- One of two arms that hinge a switch's cover to its base. Datum: the hinge axis and the arm's middle plane, with the cover shut.
- Journal: 15.6 mm across, between cheeks 5 mm apart.
- Cover: flat seat 45 mm in front of the axis. Two 4.8 mm tapping screws, 45 and 58 mm from the axis toward the handle, 15 mm inboard. Ribs stop the arm sideways, 22 mm inboard and 2 mm outboard.
- Base: a bridge crosses the arm's plane 12 to 30 mm from the axis and 15 to 23 mm in front of it. The shut arm must pass round it and, at 73° open, stop flat under it.
- The cover must lift off near 69° and at no smaller angle. A cradle of 58.3 mm radius can support the arm from below.
- At the stop, a central pull gives each arm 53 Nm.
- A live corner stands 77.5 mm toward the handle and 24 mm inboard, level with the cover seat; keep 14 mm away.
- 20,000 a year.

The 53 Nm and the narrow gap between the cheeks call for steel: 4 mm S355, pressed in a progressive die and zinc-plated.

From the hook a shank 30 mm wide runs to an arc between radii of 39 and 58 mm. The bridge's far corner is under 38 mm from the axis, so the arc swings round it. In the 19 mm arc, 53,000 / 241 mm³ gives 220 MPa, below the 355 MPa yield. At 73° the shank's straight edge, 15 mm from the axis, meets the bridge.

The hook has a 16 mm bore and a slot that lies parallel to the base at 69°. Its seat overlaps the journal by 0.7 mm, so the cover must be lifted that far before it slides off.

The top bends inboard into a flange 40 mm long with two 5.5 mm holes. The flange may begin to yield at this load. Its free corners have a 7 mm radius, which keeps 14 mm from the live corner.

The model, in FreeCAD:

```python
"""Right arm, in the switch's coordinates: x runs outboard, y toward the handle and z to the front.

The hinge axis lies at y = -120, z = 72, and the arm's middle plane at x = 119.
"""

import math

import FreeCAD as App
import Part
from FreeCAD import Vector

PIVOT_Y, PIVOT_Z, OPEN, LIFT_OFF, HOOK_SEAT = -120, 72, 73, 69, 0.9
JOURNAL_D = 16
EYE_R = 15
ARM_R, ARM_STEP = (39, 58), 4
ARM_X, ARM_T, ARM_TOP = 119, 4, 117
ARM_FLANGE_X, ARM_FLANGE_Y = 97, (-94.5, -54.5)  # lies open between stops rather than in a shut pocket of the cover
ARM_LINE = [(ARM_X, ARM_TOP - 3 * ARM_T), (ARM_X, ARM_TOP - ARM_T / 2), (ARM_FLANGE_X, ARM_TOP - ARM_T / 2)]
ARM_SCREW_X = 104
ARM_SCREW_Y = (-75, -62)
ARM_HOLE = 5.5
ARM_FLANGE_R = ARM_SCREW_X - ARM_FLANGE_X  # keeps the unearthed arm 14 from the live lug holder


def outline(points):
    """A plate of the arm's thickness about z = 0, with a polygon through points as its plan."""
    corners = [Vector(x, y, -ARM_T / 2) for x, y in points]
    return Part.Face(Part.makePolygon(corners + corners[:1])).extrude(Vector(0, 0, ARM_T))


def rounded(plate, radius, chosen):
    """Rounds the upright edges of a plate whose middles are chosen."""
    edges = [e for e in plate.Edges if e.BoundBox.ZLength > ARM_T / 2 and chosen(e.CenterOfMass)]
    return plate.makeFillet(radius, edges)


def strip(line, thickness, radius):
    """The section of a strip bent along a middle line, with this inside radius."""
    (x, foot), (_, level), (end, _) = line
    half = thickness / 2
    cx, cz = x - half - radius, level - half - radius
    outer = radius + thickness

    def bend(r):
        return Vector(cx + r * math.sqrt(0.5), 0, cz + r * math.sqrt(0.5))

    upright = [Vector(x - half, 0, cz), Vector(x - half, 0, foot), Vector(x + half, 0, foot), Vector(x + half, 0, cz)]
    flat = [Vector(cx, 0, level + half), Vector(end, 0, level + half), Vector(end, 0, level - half), Vector(cx, 0, level - half)]
    edges = Part.makePolygon(upright).Edges
    edges.append(Part.Arc(upright[-1], bend(outer), flat[0]).toShape())
    edges += Part.makePolygon(flat).Edges
    edges.append(Part.Arc(flat[-1], bend(radius), upright[0]).toShape())
    return Part.Face(Part.Wire(edges))


def arm_blank():
    """The hinge arm from the side, about the pivot, up to where its flange bends: a shank from the hook, and an arc round the bridge."""
    back, front = ARM_R
    top, (rear, fore) = ARM_TOP - 2 * ARM_T - PIVOT_Z, (y - PIVOT_Y for y in ARM_FLANGE_Y)
    turn = App.Rotation(Vector(0, 0, 1), -OPEN)

    def on_shank(x, y):
        return turn.multVec(Vector(x, y, 0))

    heel = on_shank(math.sqrt(front**2 - EYE_R**2), -EYE_R)
    crook = on_shank(math.sqrt(back**2 - EYE_R**2), EYE_R)
    start = Vector(back, 0, 0)
    step = Vector(math.sqrt(front**2 - 4**2), -4, 0)
    points = [(back, top - 14), (rear, top - 6), (rear, top), (fore, top), (fore, top - 6),
              (front + ARM_STEP, top - 14), (front + ARM_STEP, -4)]
    edges = Part.makePolygon([start] + [Vector(x, y, 0) for x, y in points] + [step]).Edges
    edges += [
        Part.Arc(step, (step + heel).normalize() * front, heel).toShape(),
        Part.LineSegment(heel, on_shank(0, -EYE_R)).toShape(),
        Part.Arc(on_shank(0, -EYE_R), on_shank(-EYE_R, 0), on_shank(0, EYE_R)).toShape(),
        Part.LineSegment(on_shank(0, EYE_R), crook).toShape(),
        Part.Arc(crook, (crook + start).normalize() * back, start).toShape(),
    ]
    blank = Part.Face(Part.Wire(edges)).extrude(Vector(0, 0, ARM_T))
    blank.translate(Vector(0, 0, -ARM_T / 2))

    blank = rounded(blank, 2, lambda p: p.distanceToPoint(heel) < 0.1)
    blank = rounded(blank, 3.5, lambda p: p.distanceToPoint(crook) < 0.1)
    blank = blank.cut(Part.makeBox(front, 2 * front, ARM_T, Vector(2 - EYE_R - front, -front, -ARM_T / 2)))  # parted from the strip here
    blank = rounded(blank, 2, lambda p: p.y < top - 1 and (p.y > EYE_R + 1 or p.x > front + 1))

    wall = JOURNAL_D / 2
    journal = Part.makeCylinder(wall, ARM_T, Vector(0, 0, -ARM_T / 2))
    journal.rotate(Vector(0, 0, 0), Vector(0, 0, 1), 90)  # seam in the hook's mouth
    mouth = outline([(wall - HOOK_SEAT, 0), (wall - HOOK_SEAT, 7), (wall + 4, EYE_R + 1), (-wall - 5.5, EYE_R + 1), (0.5 - wall, -2.5)])
    mouth.rotate(Vector(0, 0, 0), Vector(0, 0, 1), 90 - LIFT_OFF)
    blank = blank.cut(journal).cut(mouth).removeSplitter()
    blank = rounded(blank, 6, lambda p: p.x > 0 and p.Length < EYE_R - 2)
    return rounded(blank, 1, lambda p: p.x < wall and p.y > 0 and p.Length > EYE_R - 2)


blank = arm_blank()
# plan x runs along y, and plan y along z
blank.Placement = App.Placement(Vector(ARM_X, PIVOT_Y, PIVOT_Z), App.Rotation(Vector(1, 1, 1), 120))

flange = strip(ARM_LINE, ARM_T, ARM_T).extrude(Vector(0, ARM_FLANGE_Y[1] - ARM_FLANGE_Y[0], 0))
flange.translate(Vector(0, ARM_FLANGE_Y[0], 0))
flange = flange.makeFillet(ARM_FLANGE_R, [e for e in flange.Edges
                                          if abs(e.CenterOfMass.x - ARM_FLANGE_X) < 0.01 and e.BoundBox.YLength < 0.01])

arm = blank.fuse(flange).removeSplitter()
for y in ARM_SCREW_Y:
    arm = arm.cut(Part.makeCylinder(ARM_HOLE / 2, ARM_T, Vector(ARM_SCREW_X, y, ARM_TOP - ARM_T)))

result = arm
Part.show(result)
```
